Where a motor's power lead enters, a small plastic outlet is screwed to a flat on the aluminium housing, and this part makes that joint proof against water jets and oil. From the point midway between the outlet's two screws, which stand 12 mm to either side, the outlet's rim runs from 13 mm in front to 20.5 mm behind and is 32 mm wide; its front and side walls are 2 mm thick, the lead's rubber bush fills an 8 mm slot in the front one flush with the rim and presses on the gasket there, a cross wall presses down at 14.9 mm behind, and the housing ends in a seam at 16 mm. Collars of 5.6 mm round the screws stop the outlet 0.8 mm above the metal, the bosses round them are 9.6 mm wide, and the room between side walls and bosses, from 10.7 mm in front to 13.5 mm behind, must stay open for wires and an earth screw. The outlet screws' M3 holes go right through the housing's wall into the motor, and the screws are set in thread-locker. The yearly need is 30,000.

The seal has to close in front of the housing's seam, because rubber lying across a step can leak. The opening therefore ends 13.8 mm behind the screws' line, and the outlet's cross wall presses the solid strip just beyond it, before the seam. The sheet carries on to 20.5 mm under the rest of the outlet.

It is nitrile for the oil, cut flat on a steel-rule die. A 1 mm sheet in a 0.8 mm gap is squeezed by a fifth.

At the front and sides the band is 2.2 mm wide, a little more than the 2 mm walls. At each screw the rubber bends inward round the collar in a strip 1.9 mm wide, and the 5.8 mm notch is open to the side. The screws stand outside the seal, so water under their heads doesn't get past the rubber. It could still follow the threads through the housing's wall, which the gasket can't stop: the thread-locker has to seal them, and must be renewed whenever the screws have been out.

The part in CadQuery (millimetres):

```python
"""Outlet gasket."""

import cadquery as cq

gasket_t = 1
land_d = 5.6
land_play = 0.2
outlet_front = -13
outlet_rear = 20.5
outlet_w = 32
outlet_wall = 2
outlet_screws = 24
outlet_boss_w = 9.6
outlet_web = 2.2
seal_wall_at = 14.9


def outlet_notches(width):
    return (
        cq.Workplane("XY")
        .pushPoints([(0, side * outlet_w / 2) for side in (1, -1)])
        .slot2D(outlet_w - outlet_screws + width, width, 90)
        .extrude(gasket_t)
    )


def outlet_gasket_opening():
    window = seal_wall_at - outlet_wall / 2 - 0.1 - outlet_front - outlet_web
    return (
        cq.Workplane("XY", origin=(outlet_front + outlet_web, 0, 0))
        .box(window, outlet_w - 2 * outlet_web, gasket_t, centered=(False, True, False))
        .cut(outlet_notches(outlet_boss_w))
        .edges("|Z")
        .filter(lambda edge: abs(edge.Center().y) > outlet_screws / 2 + 1)
        .fillet(1)
    )


gasket = (
    cq.Workplane("XY", origin=(outlet_front, 0, 0))
    .box(outlet_rear - outlet_front, outlet_w, gasket_t, centered=(False, True, False))
    .edges("|Z")
    .fillet(1)
    .cut(outlet_gasket_opening())
    .cut(outlet_notches(land_d + land_play))
)

result = gasket
```
